Two of these bars, one on the other, close the rear of a shallow load bay on an indoor vehicle. Two are needed a year.

Measure x forward from the deck's rear edge and y from its centre.

- Each bar fills one 18 mm layer between side bars whose faces are at y ±120.
- Its rear face is flush with the deck's edge.
- The deck has an open slot below, from x 19 to 59 and y -55 to 55. The bar must cover it with a sound margin.
- The deck has pilots for 4 × 50 wood screws at x 35, y ±70.
- The bay may begin anywhere up to x 100.
- Nothing may stand above the upper bar.
- A 1 kg load may slide against the front face.

The slot decides the width. A 60 mm bar would end only 1 mm past it, so I make the bar 70 mm wide, which leaves 11 mm of deck under its front edge. The bay still starts well inside its limit.

The rest is a plain block, 240 mm long and 18 mm thick, sawn from planed spruce. Wood is strong enough for a 10 N push and can be painted like the boards around it.

Two 4.5 mm holes let the long screws pass through both layers and draw them onto the deck. Each has an 8 mm countersink to keep the top flush. The lower bar does not need its countersinks, but with them the two pieces are alike and either can go on top.

CAD program (FreeCAD, mm):

```python
"""Rear bar. x = 0 is its middle, 35 mm forward of the deck's rear edge; z = 0 is its underside."""

import FreeCAD as App
import Part
from FreeCAD import Vector

WIDTH = 360
THICK_PLY = 18
BAR_WIDTH, REAR_BAR_WIDTH = 60, 70
BAY_Y = WIDTH / 2 - BAR_WIDTH
REAR_BAR_SCREW_Y = 70
CLEAR = {2: 2.2, 3: 3.2, 3.5: 3.8, 4: 4.5, 5: 5.5, 6: 6.6, 8: 9, 10: 11}


def drill(shape, points, d, z, sunk):
    """Through holes, sunk from the face at height z. A point is (x, y)."""
    depth = (sunk - d) / 2
    for x, y in points:
        shape = shape.cut(Part.makeCylinder(d / 2, z + 2, Vector(x, y, -1)))
        shape = shape.cut(Part.makeCone(d / 2, sunk / 2, depth, Vector(x, y, z - depth)))
    return shape


bar = Part.makeBox(REAR_BAR_WIDTH, 2 * BAY_Y, THICK_PLY, Vector(-REAR_BAR_WIDTH / 2, -BAY_Y, 0))
bar = drill(bar, [(0, s * REAR_BAR_SCREW_Y) for s in (-1, 1)], CLEAR[4], THICK_PLY, sunk=8)

result = bar
Part.show(result)
```
